Right half of a toy robot's gear housing. Datum: seam at x = 0, this half towards -x; places are (y, z) from the robot's middle and the floor, in mm.

- Fixed pins, 2 x 28: (0, 25.7), (18, 35.9). Turning 2 mm shaft: (11.1, 22.8). Turning 3 mm axle: (20, 14), wheel hub at x = -20.1.
- Gear radii there: 7.1, 12.4, 9.4, 10.4, all within 12 of the seam.
- Roller 9 across, 8 wide, on a 2 x 14 pin: (-38, 4.5).
- Motor 20.1 x 15.1, flats level, y -36.7 to -11.7, z = 25.7; boss 6.1 across at its shaft end, tail 10 across and terminals at the other.
- Pins of the receiver's motor plug, above the motor: x = -1 and 1, y = -20, down to z = 34.4.
- Waist pin, 3.5, along y at z = 60; it bears the upper body, which sways up to 8 degrees each way.
- Rocker of the upper body, y 4.8 to 8.4, comes down through the tower's top, 10 wide there.
- Crank bearing plate, 14.9 wide, front face y = 8.7, top z = 63.
- Screws 2.6 x 8 from the left half, 5.8 entering: (-38, 13.6), (35.6, 24), (-0.6, 51).
- Posts, tops at z = 24.6: x = -16, y = -14; x = -16.7, y = 26.5.
- Axle torque 35 mN m; 850 mm drop.
- 60,000 a year.

One moulding has to place every shaft, so that gear centres depend on the tool and not on assembly. ABS holds its size well, and greased bores in it serve as bearings at these small loads.

The 1.4 mm wall follows the gears with 0.35 mm to spare at the seam and, after draft, 0.24 mm at the outer faces of the large gears, then rises into a narrow tower for the waist pin. Bores for fixed pins are 2.04 mm. The turning shaft gets 2.1 mm and the axle 3.1 mm. The axle's boss reaches out to x = -19.7, close to the wheel, which keeps the overhang short.

Three screw posts carry 4.8 mm spigots, 0.8 mm high, that line up the halves before the screws pull. Their 2.15 mm pilots take the thread.

Two feet, 2 mm thick, stand on the posts. Each has a pair of gussets, because in a drop the upper body, borne by the waist pin, bends them along with the motor. Their screw slots are open at the end, so they draw with the mould.

CAD program (CadQuery, mm):

```python
"""Gear case right.

The seam lies on z = 0: x here is the brief's y, y is its z, and z is its x. The half is built towards +z and mirrored to -z at the end."""

import math
import cadquery as cq

DRAFT = 1.0
FINE_DRAFT = 0.6  # ribs, bosses and bores
PLAY = 0.15  # between a moulding and its seat
PILOT_D = 2.15
PILOT_DRAFT = 0.7
CLEAR_D = 2.9
WELL_TUBE_D = 7.8
CASE_LUGS = [(16, -14), (16.7, 26.5)]
CASE_SEAT_Z = 24.6
RECEIVER_Z = 36.6
MODULE = 0.5
SHIFT = 0.2
PINION_Z, CROWN_Z, SMALL_Z, SECOND_Z, OUTPUT_Z = 8, 24, 10, 36, 40
TAKE_OFF_Z = 40
SWAY_WHEEL_Z = 48
CROWN_ROOT = 0.65
CROWN_RIM = 1.1
WHEEL_D = 28
AXLE_AT = (20, WHEEL_D / 2)
AXLE_D = 3
AXLE_BEARING_D = 6.6
AXLE_BEARING_END = 19.7
AXLE_LAND = 3.5
FIRST_AT, SWAY_GEAR_Y = (0, 25.7), 18
PIN_D = 2
PIN_LONG = 28
PIN_SEAT = 2.9
PIN_END_ROOM = 0.3
STEEL_PLAY = 0.1
SEAT_PLAY = 0.04
HUB_D = 5
SWAY_X = -10.3
ROLLER_D, ROLLER_W, ROLLER_Y, ROLLER_PIN_LONG, CHEEK_T = 9, 8, -38, 14, 3
MOTOR_Y = -11.7
MOTOR_D = 20.1
MOTOR_FLATS = 15.1
MOTOR_LONG = 25
MOTOR_BOSS_D = 6.1
MOTOR_TAIL_D = 10
CASE_WALL, CASE_ROOM, GEAR_ROOM, CASE_SCREW_DEEP, SPIGOT_D, SPIGOT_H = 1.4, 12, 0.35, 9.4, 4.8, 0.8
CASE_SCREWS = [(ROLLER_Y, 13.6), (35.6, 24), (-0.6, 51)]
TOWER_Y, TOWER_TOP, TOWER_ROOM, TOWER_FOOT, TOWER_BEARING, TOWER_PAD, CASE_RIB = -7.5, 64.5, 7.5, 33, 3.4, 1.2, 1.2
LUG_W, LUG_T, LUG_END, LUG_GUSSET = 9, 2, 19.6, 5.5
WAIST_Z = 60
WAIST_PIN_D = 3.5
WAIST_FLOAT = 0.2
PLATE_Y, PLATE_T, PLATE_LEDGE, PLATE_GRIP = 8.7, 1.8, 47.6, 1.6  # the crank's bearing plate
BEAD_H, BEAD_CRUSH = 0.28, 0.04  # crush beads on the plate's back press it on the slots' front ribs; the slot is narrower than plate and beads by the crush
ROCKER_Y = 4.8
ROCKER_HALF = 5.1
RECEIVER_PLUGS = {"cells": (-19, -13.3), "motor": (0, -20)}
PLUG_PITCH = 2


def centres(teeth, mate):
    """Of a spur stage. Under load the bearings' play opens it by 0.15 at most, which leaves a contact ratio over 1.1."""
    return MODULE * (teeth + mate) / 2


def bearing(a, b):
    """Direction from a to b, in degrees."""
    return math.degrees(math.atan2(b[1] - a[1], b[0] - a[0]))


def polar(radius, angle, about=(0, 0)):
    return about[0] + radius * math.cos(math.radians(angle)), about[1] + radius * math.sin(math.radians(angle))


def meeting(a, reach_a, b, reach_b):
    """The point at these distances from a and from b, left of the line from a to b."""
    span = math.dist(a, b)
    return polar(reach_a, bearing(a, b) + math.degrees(math.acos((reach_a**2 + span**2 - reach_b**2) / (2 * reach_a * span))), a)


SECOND_AT = meeting(FIRST_AT, centres(SMALL_Z, SECOND_Z), AXLE_AT, centres(SMALL_Z, OUTPUT_Z))
SWAY_AT = SWAY_GEAR_Y, AXLE_AT[1] + math.sqrt(centres(TAKE_OFF_Z, SWAY_WHEEL_Z) ** 2 - (AXLE_AT[0] - SWAY_GEAR_Y) ** 2)
SLOT_BACK_Y = PLATE_Y + PLATE_T + BEAD_H - BEAD_CRUSH
TOWER_BACK_Y = SLOT_BACK_Y + 0.07 + CASE_WALL
WAIST_BOSS_Y = TOWER_BACK_Y + TOWER_PAD + WAIST_FLOAT


def drawn(outline, z0, z1, draft=DRAFT):
    """The outline, standing from z0 to z1 and narrowing toward z1 by the draft."""
    prism = cq.Workplane("XY").placeSketch(outline).extrude(abs(z1 - z0), taper=draft)
    return (prism if z1 > z0 else prism.mirror("XY")).translate((0, 0, z0))


def oblong(x0, x1, y0, y1, corner=0):
    outline = cq.Sketch().push([((x0 + x1) / 2, (y0 + y1) / 2)]).rect(x1 - x0, y1 - y0).reset()
    if corner:
        outline = outline.vertices().fillet(corner).reset()
    return outline


def slab(x0, x1, y0, y1, z0, z1, draft=0.0, corner=0):
    if draft < 0:  # drawn from its wide end, which keeps the corners sharp
        spread = abs(z1 - z0) * math.tan(math.radians(-draft))
        return drawn(oblong(x0 - spread, x1 + spread, y0 - spread, y1 + spread, corner), z1, z0, -draft)
    return drawn(oblong(x0, x1, y0, y1, corner), z0, z1, draft)


def post(at, d, z0, z1, draft=0.0):
    """A round post of diameter d at z0, narrowing toward z1 by the draft."""
    foot, way, high = cq.Vector(at[0], at[1], z0), cq.Vector(0, 0, z1 - z0), abs(z1 - z0)
    if not draft:
        return cq.Solid.makeCylinder(d / 2, high, foot, way)
    return cq.Solid.makeCone(d / 2, d / 2 - high * math.tan(math.radians(draft)), high, foot, way)


def above(z):
    return cq.Workplane("XY", origin=(0, 0, z)).box(400, 400, 200, centered=(True, True, False))


def pilot(at, z0, z1):
    """The hole in which a screw cuts its thread, from its mouth at z0."""
    return post(at, PILOT_D, z0, z1, PILOT_DRAFT)


def tip_radius(teeth, module=MODULE):
    return module * (teeth / 2 + (0.9 + SHIFT if teeth < 17 else 1 - SHIFT))


def bore(d, z0, z1, lead=0.3):
    """A bore with a lead-in at both ends."""
    return (
        cq.Workplane("XZ")
        .polyline([(d / 2 + lead, z0), (d / 2, z0 + lead), (d / 2, z1 - lead), (d / 2 + lead, z1), (0, z1), (0, z0)])
        .close()
        .revolve(360, (0, 0), (0, 1))
    )


FIRST_FACE = MODULE * PINION_Z / 2 + CROWN_ROOT
FIRST_START = FIRST_FACE - 1
SWAY_START = SWAY_X - 0.5


def belted(circles):
    """The outline round circles (centre, radius) that are listed counter-clockwise."""
    ways = [bearing(a, b) - math.degrees(math.acos((ra - rb) / math.dist(a, b))) for (a, ra), (b, rb) in zip(circles, circles[1:] + circles[:1])]
    outline = cq.Workplane("XY").moveTo(*polar(circles[0][1], ways[-1], circles[0][0]))
    for k, (at, radius) in enumerate(circles):
        start, sweep_angle, (next_at, next_radius) = ways[k - 1], (ways[k] - ways[k - 1]) % 360, circles[(k + 1) % len(circles)]
        outline = outline.threePointArc(polar(radius, start + sweep_angle / 2, at), polar(radius, ways[k], at))
        outline = outline.lineTo(*polar(next_radius, ways[k], next_at))
    return outline.close().val()


def case_body(wall, draft=FINE_DRAFT):
    """The room for gears, motor and rocker, grown by the wall."""
    gap, z = GEAR_ROOM + wall, FIRST_AT[1]
    axle, sway, second = [(at, tip_radius(teeth) + gap) for at, teeth in ((AXLE_AT, OUTPUT_Z), (SWAY_AT, SWAY_WHEEL_Z), (SECOND_AT, SECOND_Z))]
    first, half = (FIRST_AT, MODULE * CROWN_Z / 2 + CROWN_RIM + gap), MOTOR_FLATS / 2 + PLAY + wall
    gears = cq.Sketch().face(belted([axle, sway, second])).face(belted([first, sway])).clean()
    tower = slab(TOWER_Y + CASE_WALL - wall, TOWER_BACK_Y - CASE_WALL + wall, TOWER_FOOT - 1, TOWER_TOP - CASE_WALL + wall, 0, TOWER_ROOM + wall, draft, wall)
    if wall:  # its corners clear the swaying waist ball
        tower = tower.faces(">Z").edges().chamfer(0.7 * wall)
    return (
        drawn(gears, 0, CASE_ROOM + wall, draft)
        .union(slab(MOTOR_Y - MOTOR_LONG - PLAY - wall, FIRST_AT[0], z - half, z + half, 0, MOTOR_D / 2 + 0.1 + wall, draft, wall))
        .union(tower)
    )


def along_robot(z, d, y0, y1):
    """A round seat in the seam."""
    return cq.Solid.makeCylinder(d / 2, y1 - y0, cq.Vector(y0, z, 0), cq.Vector(1, 0, 0))


ROLLER_AT = (ROLLER_Y, ROLLER_D / 2)
CHEEK_FROM = ROLLER_W / 2 + 0.25
CHEEK_TO = CHEEK_FROM + CHEEK_T
GEAR_PINS = [(FIRST_AT, 0.35 - FIRST_START), (SECOND_AT, -SWAY_X + 0.4), (SWAY_AT, 0.2 - SWAY_START)]


def fork_plan():
    """A cheek of the roller's fork."""
    return cq.Sketch().face(belted([(ROLLER_AT, 2.6), (CASE_SCREWS[0], WELL_TUBE_D / 2 - 0.4)]))


def case_notches():
    """Openings in the seam for the waist pin, the motor's tail and terminals, the rocker, and the pins of the receiver's motor plug."""
    back, z, plug = MOTOR_Y - MOTOR_LONG, FIRST_AT[1], RECEIVER_PLUGS["motor"][1]
    return [along_robot(WAIST_Z, WAIST_PIN_D + STEEL_PLAY, TOWER_Y - 1, WAIST_BOSS_Y + 1),
            slab(back - 3, back + 1, z - MOTOR_TAIL_D / 2 - PLAY, z + MOTOR_TAIL_D / 2 + PLAY, 0, MOTOR_D / 2 - 2, 3),
            slab(ROCKER_Y - 0.45, PLATE_Y + 0.2, TOWER_TOP - 2, TOWER_TOP + 1, 0, ROCKER_HALF + 0.9, 3),
            slab(plug - 1.8, plug + 1.8, z + MOTOR_FLATS / 2 - 1, RECEIVER_Z, 0, PLUG_PITCH + 0.8, 3)]


def slot_rib(y, low, high, wall):
    """A side of the bearing plate's slot, standing on a wall, with a lead-in at its crest."""
    crest = wall - PLATE_GRIP
    return slab(y, y + CASE_RIB, low, high, crest + 0.4, wall + 0.5).union(slab(y, y + CASE_RIB, low, high, crest + 0.4, crest, 35))


def lug(y):
    """A foot of the case, between two gussets."""
    top = CASE_SEAT_Z + LUG_T
    foot = slab(y - LUG_W / 2, y + LUG_W / 2, CASE_SEAT_Z - 0.07, top + 0.07, MOTOR_D / 2, LUG_END, FINE_DRAFT)
    for middle in (y - LUG_W / 2 + 0.8, y + LUG_W / 2 - 0.8):
        gusset = (
            cq.Workplane("XY", origin=(middle, top - 1, MOTOR_D / 2))
            .rect(CASE_RIB + 0.1, 1 + LUG_GUSSET, centered=(True, False))
            .workplane(offset=LUG_END - MOTOR_D / 2)
            .rect(CASE_RIB - 0.1, 1 + 0.3, centered=(True, False))
            .loft(ruled=True)
        )
        foot = foot.union(gusset)
    return foot


z, pin_end, slot_mouth = FIRST_AT[1], PIN_LONG / 2 + PIN_END_ROOM, TOWER_ROOM - PLATE_GRIP
half = (
    case_body(CASE_WALL)
    .union(drawn(fork_plan(), CHEEK_FROM, CHEEK_TO, DRAFT))
    .union(post(ROLLER_AT, HUB_D - 0.2, CHEEK_TO, ROLLER_PIN_LONG / 2 + PIN_END_ROOM + 1.2, DRAFT))
    .union(slab(ROLLER_Y - 1, ROLLER_Y + 4, CASE_SCREWS[0][1] + 2, z - MOTOR_FLATS / 2, 0, CHEEK_TO - 0.3, FINE_DRAFT))
)
for _, y in CASE_LUGS:
    half = half.union(lug(y))
half = half.union(post(AXLE_AT, AXLE_BEARING_D, CASE_ROOM, AXLE_BEARING_END, DRAFT))  # it reaches out to the wheel
for at, _ in GEAR_PINS:
    half = half.union(post(at, HUB_D, CASE_ROOM, pin_end + 1.2, DRAFT))
half = half.union(slab(TOWER_BACK_Y - 1, TOWER_BACK_Y + TOWER_PAD, WAIST_Z - 4.4, TOWER_TOP - 0.1, 0, 4.4, FINE_DRAFT))  # the waist pin's rear bearing
half = half.cut(case_body(0))

# Wall before the motor, the waist pin's front bearing, and the tower's rib before the rocker
half = (
    half.union(slab(MOTOR_Y + 0.05, MOTOR_Y + CASE_WALL, z - MOTOR_FLATS / 2 - 1, z + MOTOR_FLATS / 2 + 1, 0, MOTOR_D / 2 + 0.5, -0.5))
    .union(slab(TOWER_Y + 0.5, TOWER_Y + TOWER_BEARING, WAIST_Z - 3.5, TOWER_TOP - 0.5, 0, TOWER_ROOM + 0.5, -0.5))
    .union(slab(ROCKER_Y - 0.35 - CASE_WALL, ROCKER_Y - 0.35, WAIST_Z - 5, TOWER_TOP - 0.5, 0, TOWER_ROOM + 0.5, -0.5))
)

# The bearing plate's slot and ledge
half = (
    half.union(slot_rib(PLATE_Y - CASE_RIB, PLATE_LEDGE - 1, TOWER_TOP - 0.5, TOWER_ROOM))
    .union(slab(PLATE_Y - CASE_RIB, TOWER_BACK_Y - 0.5, PLATE_LEDGE - 0.05 - CASE_RIB, PLATE_LEDGE - 0.05, slot_mouth, TOWER_ROOM + 0.5))
)

for at, end in GEAR_PINS:
    seat, d = max(end, PIN_LONG / 2 - PIN_SEAT), PIN_D + (STEEL_PLAY if at == SECOND_AT else SEAT_PLAY)
    half = half.union(post(at, HUB_D - 0.4, end, CASE_ROOM + 0.3, -PILOT_DRAFT))
    half = half.cut(bore(d, seat, pin_end + 1, 0.2).translate((*at, 0)).cut(above(pin_end)))
    if seat > end:
        half = half.cut(post(at, d + 0.4, seat, end, -PILOT_DRAFT))

for at in CASE_SCREWS:
    half = (
        half.union(post(at, WELL_TUBE_D, 0, CASE_SCREW_DEEP, FINE_DRAFT))
        .union(post(at, SPIGOT_D, 0, -SPIGOT_H, 3))
        .cut(pilot(at, -SPIGOT_H, CASE_SCREW_DEEP))
    )

land = AXLE_BEARING_END - AXLE_LAND
half = (
    half.cut(bore(AXLE_D + STEEL_PLAY, land, AXLE_BEARING_END).translate((*AXLE_AT, 0)))
    .cut(post(AXLE_AT, AXLE_D + STEEL_PLAY + 0.6, land, CASE_ROOM - 1, -PILOT_DRAFT))
    .cut(bore(PIN_D + SEAT_PLAY, CHEEK_FROM, ROLLER_PIN_LONG).translate((*ROLLER_AT, 0)).cut(above(ROLLER_PIN_LONG / 2 + PIN_END_ROOM)))
    .cut(along_robot(z, MOTOR_BOSS_D + 0.1, MOTOR_Y - 1, MOTOR_Y + 2))
)
for notch in case_notches():
    half = half.cut(notch)
for x, y in CASE_LUGS:
    slot = (
        cq.Workplane(cq.Plane((y, CASE_SEAT_Z - 1, 0), (0, 0, 1), (0, 1, 0)))
        .placeSketch(oblong(x - CLEAR_D / 2, LUG_END + 3, -CLEAR_D / 2, CLEAR_D / 2, CLEAR_D / 2 - 0.05))
        .extrude(LUG_T + 2)
    )
    half = half.cut(slot)

result = half.mirror("XY")
```
